- Needed: the arm on a small servo that tilts a robot's hand through a link, ±32°.
- Datum: the servo horn's face, on its axis.
- Horn: 20 mm across, with a 6 mm pilot 1.5 mm high and four M2.5 threads, 5 mm deep, on a 14 mm circle.
- Link pin: 19 mm from the axis. Its end is 4.03 mm in diameter and 3.8 mm long, and is pressed in from the link's side.
- The link is 4 mm thick. Its near face runs 4.3 mm above the horn's face.
- Servo peak torque: 5 N m, either way.
- Indoors, under a cover. 1,000 a year.

At peak torque and full tilt the pin pushes with 5 / (0.019 × cos 32°) = 310 N. A flat plate carries that easily, so the link sets the thickness: 4 mm leaves 0.3 mm of running gap below it and gives the pin's end its full seat.

The outline is a hub of 11 mm radius tapering to a 4.5 mm eye. The eye leaves 2.5 mm of metal round the 4 mm hole. The pin presses on its seat at a mean of 310 / (4 × 3.8) = 20 MPa, but it is overhung: the link's middle lies 4.2 mm from the seat's middle, which adds 310 × 4.2 × 6 / (4 × 3.8²) = 135 MPa at the seat's ends. 7075-T6 yields at about 500 MPa and bears the sum of 156 MPa. I choose 7075-T6 because the press fit must hold under a load that reverses.

The screw heads sit in wells on 2 mm of metal. M2.5 × 6 screws then reach 4 mm into the horn's 5 mm threads.

It is milled from a block; every hole and well is cut square to the plate.

The part in build123d (millimetres):

```python
"""Wrist crank."""

import math
from build123d import *

DRAFT = 2
CLEARANCE = {2: 2.2, 2.5: 2.9, 3: 3.4, 4: 4.5, 5: 5.5}
COUNTERBORE = {2.5: 5.2, 3: 6.2, 4: 8.2, 5: 9.2}
LEAD_IN = 0.4
SERVO_PILOT = 6
SERVO_HORN_R = 7
SERVO_ANGLES = (45, 135, 225, 315)
ROD_T = 4
WRIST_CRANK = 19
WRIST_PIN_TIP = 4
FLIP = Rot(180, 0, 0)
FROM_BASE = (Align.CENTER, Align.CENTER, Align.MIN)
CUT = Mode.SUBTRACT


def sin(degrees):
    return math.sin(math.radians(degrees))


def cos(degrees):
    return math.cos(math.radians(degrees))


def tan(degrees):
    return math.tan(math.radians(degrees))


def polar(r, angle, centre=(0, 0)):
    return centre[0] + r * cos(angle), centre[1] + r * sin(angle)


def circle_of(r, angles, z=0):
    return [Pos(*polar(r, a), z) for a in angles]


def within(place, spots):
    return [place * spot for spot in spots]


def belt(circles, grow=0):
    """The outline of a band drawn anticlockwise round circles (x, y, r); a negative r is a hollow, 0 a corner."""
    wheels = [(Vector(x, y), r + grow) for x, y, r in circles]
    runs = []
    for (a, ra), (b, rb) in zip(wheels, wheels[1:] + wheels[:1]):
        out = (b - a).normalized().rotate(Axis.Z, -math.degrees(math.acos((ra - rb) / (b - a).length)))
        runs.append((a + out * ra, b + out * rb))
    edges = []
    for (start, end), (onward, _) in zip(runs, runs[1:] + runs[:1]):
        edges.append(Edge.make_line(start, end))
        if (onward - end).length > 1e-6:
            edges.append(Edge.make_tangent_arc(end, end - start, onward))
    return Face(Wire(edges))


def slab(circles, z0, z1, mode=Mode.ADD, at=Pos()):
    """Extrudes an outline from z0 to z1."""
    extrude(belt(circles).moved(at * Pos(0, 0, z0)), amount=z1 - z0, dir=Plane(at).z_dir, mode=mode)


def rounds(spots, d, z0, z1, mode=Mode.ADD):
    """A cylinder from z0 to z1 at each place."""
    with Locations(*[spot * Pos(0, 0, z0) for spot in spots]):
        Cylinder(d / 2, z1 - z0, align=FROM_BASE, mode=mode)


def cones(spots, d0, z0, z1, mode=Mode.ADD, angle=DRAFT):
    """A boss or core pin at each place, d0 across at z0 and widening by its draft up to z1."""
    with Locations(*[spot * Pos(0, 0, z0) for spot in spots]):
        Cone(d0 / 2, d0 / 2 + (z1 - z0) * tan(angle), z1 - z0, align=FROM_BASE, mode=mode)


def drilled(spots, d, depth):
    rounds(spots, d, -depth, 0, CUT)


def seat(spots, d, depth):
    """A fitted bore with its lead-in."""
    drilled(spots, d, depth)
    cones(spots, d, -LEAD_IN, 0, CUT, 45)


def horn_spots(z=0):
    return circle_of(SERVO_HORN_R, SERVO_ANGLES, z)


def horn_mount(face, grip, through):
    seat([face * FLIP], SERVO_PILOT, through)
    rounds(within(face, horn_spots()), CLEARANCE[2.5], 0, grip, CUT)
    if through > grip:
        rounds(within(face, horn_spots()), COUNTERBORE[2.5], grip, through, CUT)


with BuildPart() as crank:
    slab([(0, 0, 11), (WRIST_CRANK, 0, 4.5)], 0, ROD_T)
    horn_mount(Pos(), 2, ROD_T)
    drilled([Pos(WRIST_CRANK, 0, ROD_T)], WRIST_PIN_TIP, ROD_T)

result = crank.part
```
